We need the clear pane that shuts the display opening in a shaker's control panel, 2,000 a year. Take the panel's middle line as datum. The panel is bowed across its width to a radius of 1,269 mm. Its opening is 66.4 x 39.4 mm, centred 1 mm to the right. A printed film lies over the pane, its back 1 mm below the panel's surface, with an open window of 59 x 32 mm above the opening. The display's flat glass, 65 x 38 mm, stands in the opening 2.5 mm below the surface at the middle; because of the bow only 1.06 mm is left between film and glass at its sides. The panel around the opening can be recessed for the pane. Fingers press on it, and alcohol wipes reach it through the window.

The tight spot is the glass's edge, where the bow leaves 1.06 mm. A 0.75 mm sheet keeps 0.3 mm of air there, so the pane does not rest on the display until a firm finger bends it.

Polycarbonate is clear and tough at that thickness. Cut flat on a steel-rule die, it simply bends to the panel: the strain is 0.75 / (2 x 1,269) = 0.03 %, under 1 MPa, so it needs no forming.

The outline is 75 x 46 mm with 2 mm corners, centred on the panel's middle line. That leaves a land of at least 3.3 mm round the opening for the bond, and 5.3 mm on the left. The film's window is smaller than the pane by 7 mm or more on every side, so the pane's edge and its bond stay hidden and covered. How the exposed face stands up to years of alcohol has to be tested.

The model, in CadQuery:

```python
"""Display pane. x = 0 is the panel's middle line and z = 0 its surface there; y runs up the panel, with the opening's centre at y = 9."""

from math import radians, sin, sqrt
import cadquery as cq

WIDTH = 200
BOW_R = 1000
SLOPE = 52
PANEL_R = BOW_R / sin(radians(SLOPE))
RECESS = 1
LCD_AT = (1, 9)
PANE, PANE_T = (75, 46), 0.75  # bonded in a rebate under the overlay, it shuts the display's opening


def panel_bow(depth):
    """All that lies more than depth behind the bowed panel."""
    edge = -depth - WIDTH**2 / 8 / PANEL_R
    crown = edge + PANEL_R - sqrt(PANEL_R**2 - (WIDTH / 2) ** 2)
    return (
        cq.Workplane("XZ")
        .moveTo(-WIDTH / 2, edge)
        .threePointArc((0, crown), (WIDTH / 2, edge))
        .lineTo(WIDTH / 2, -300)
        .lineTo(-WIDTH / 2, -300)
        .close()
        .extrude(60, both=True)
    )


depth = RECESS + PANE_T
thickness = PANE_T

film = (
    cq.Workplane("XY")
    .center(0, LCD_AT[1])
    .rect(*PANE)
    .extrude(-6)
    .edges("|Z")
    .fillet(2)
    .intersect(panel_bow(depth - thickness))
    .cut(panel_bow(depth))
)

result = film
```
